Four of these locate a 2 m tall rack manifold while it is being hung and screwed in place, which makes 8,000 a year. Each is welded to a flat stainless wall, 3.5 mm thick and 35 mm wide with 3 mm corner radii, and that wall must not be pierced because coolant lies behind it. The pin enters a 9 mm hole in a rack plate whose far side is up to 15 mm from the wall. The manifold may weigh 35 kg, and one pin may briefly have to carry all of it, about 350 N across its axis. Two people will be finding the holes by feel.

An 8 mm pin leaves 0.5 mm all round in the 9 mm hole, which allows for weld distortion over a long manifold. With 350 N at 15 mm from the wall, the lever to the top of the foot is 12 mm. The bending stress there is 4,200 N·mm / 50 mm³ = 84 MPa, comfortable for 316 stainless.

Since the wall can't be drilled, nothing but the weld holds the pin. A foot of 19 mm diameter and 3 mm height gives that weld a long path and spreads the bending over the thin wall. It leaves 5 mm of flat on each side for the bead.

The pin is 22 mm long in all. It stays at full diameter up to 19 mm, past the plate, and then tapers to 5 mm at the tip, so it finds the hole when it is up to 2 mm off. It is turned in one piece from bar.

The part in CadQuery (millimetres):

```python
"""Guide pin."""

import cadquery as cq

PIN_D, PIN_L, PIN_FOOT, PIN_FOOT_H = 8, 22, 19, 3

# The half section between the outline and the z axis.
result = (
    cq.Workplane("XZ")
    .polyline([
        (0, 0),
        (PIN_FOOT / 2, 0),
        (PIN_FOOT / 2, PIN_FOOT_H - 0.5),
        (PIN_FOOT / 2 - 0.5, PIN_FOOT_H),
        (PIN_D / 2, PIN_FOOT_H),
        (PIN_D / 2, PIN_L - 3),
        ((PIN_D - 3) / 2, PIN_L),
        (0, PIN_L),
    ])
    .close()
    .revolve(360, (0, 0, 0), (0, 1, 0))
)
```
